The front of a mower's chassis is an open, leaning frame. Behind it a lift lever moves, and grass and stones come from the deck in front. Close its middle with something a mechanic can take off quickly. 150 a year.

Sizes from the middle of the frame's top edge, down along its face:
- Top rail: 31 mm deep, but 46 mm from x = 92 to 158 on both sides
- Bottom rail: 283 to 306 mm down
- M5 threads: x = ±110 at 28 mm down, x = ±50 at 294.5 mm down
- Upright posts stand out from the face at x = ±147. The windows outside them must stay open for hand levers.
- A 35 mm cable loom comes out just under the top rail, near x = 40 and about 50 mm down, and moves with the deck.

The frame is flat, so the cover is too: one sheet of 1.9 mm aluminium 5052, laser-cut without a fold and powder-coated. It is light to lift out and doesn't rust where stones chip it.

It is 288 mm wide, which leaves 3 mm to each post and keeps the side windows free. The top has a notch for the loom, 190 mm wide at its mouth and 110 at the bottom, 72 mm below the frame's edge. Under the 31 mm rail this leaves 41 mm of height for the 35 mm loom. The notch's lower corners have a 20 mm radius. The loom moves against this edge, and bare sheet would chafe it through, so a rubber edge trim for 2 mm sheet is pushed over it. The trim stands 2 mm into the notch, which leaves 39 mm for the loom. Its rear leg is cut away where the ears lie on the rail. It is a bought part, so the model below shows the bare sheet.

Two ears beside the notch lie on the deeper parts of the rail and take hand knobs. A tongue at the bottom reaches over the lower rail for two screws. Beside the tongue the sheet reaches 281 mm down, which leaves 2 mm to the rail at 283 mm. If it ended at 272 mm, a slot 11 mm high and about 60 mm long would stay open on each side, and small stones would get in. All four holes are 5.5 mm, for M5.

The part in build123d (millimetres):

```python
"""Front panel."""

from build123d import *

T2 = 1.9
CLEAR = {3: 3.4, 4: 4.5, 5: 5.5, 6: 6.6, 8: 9, 10: 11, 12: 13.5}
SIDES = (-1, 1)
PORTAL_H = 306
LOW_RAIL = 23
PANEL_HALF, PANEL_V, NOTCH = 144, (-18, -281), (95, 55, -72)  # a bought rubber trim covers the notch's edge
KNOBS_AT, PANEL_SCREWS_AT = [(s * 110, -28) for s in SIDES], [(s * 50, LOW_RAIL / 2 - PORTAL_H) for s in SIDES]


def outline(*corners):
    """A flat shape through corners (x, y) or (x, y, radius)."""
    with BuildSketch() as flat:
        Polygon(*[c[:2] for c in corners], align=None)
        for x, y, radius in (c for c in corners if len(c) > 2 and c[2]):
            fillet(flat.vertices().sort_by_distance((x, y, 0))[0], radius)
    return flat.sketch


def both_sides(*half):
    """The corners of one half, and their mirror images across x = 0."""
    return [*half, *[(-c[0], *c[1:]) for c in half[::-1]]]


def rod(d, low, high, mode=Mode.ADD):
    with Locations((0, 0, (low + high) / 2)):
        Cylinder(d / 2, abs(high - low), mode=mode)


def holes(d, low, high, places=((0, 0),)):
    with Locations(*places):
        rod(d, low, high, Mode.SUBTRACT)


top, low = PANEL_V
with BuildPart() as panel:
    extrude(outline(*both_sides((70, 2 - PORTAL_H, 6), (90, low, 6), (PANEL_HALF, low, 6), (PANEL_HALF, top - 28, 8), (PANEL_HALF - 24, top, 8), (NOTCH[0], top, 6), (NOTCH[1], NOTCH[2], 20))), T2)
    holes(CLEAR[5], 0, T2, KNOBS_AT + PANEL_SCREWS_AT)

result = panel.part
```
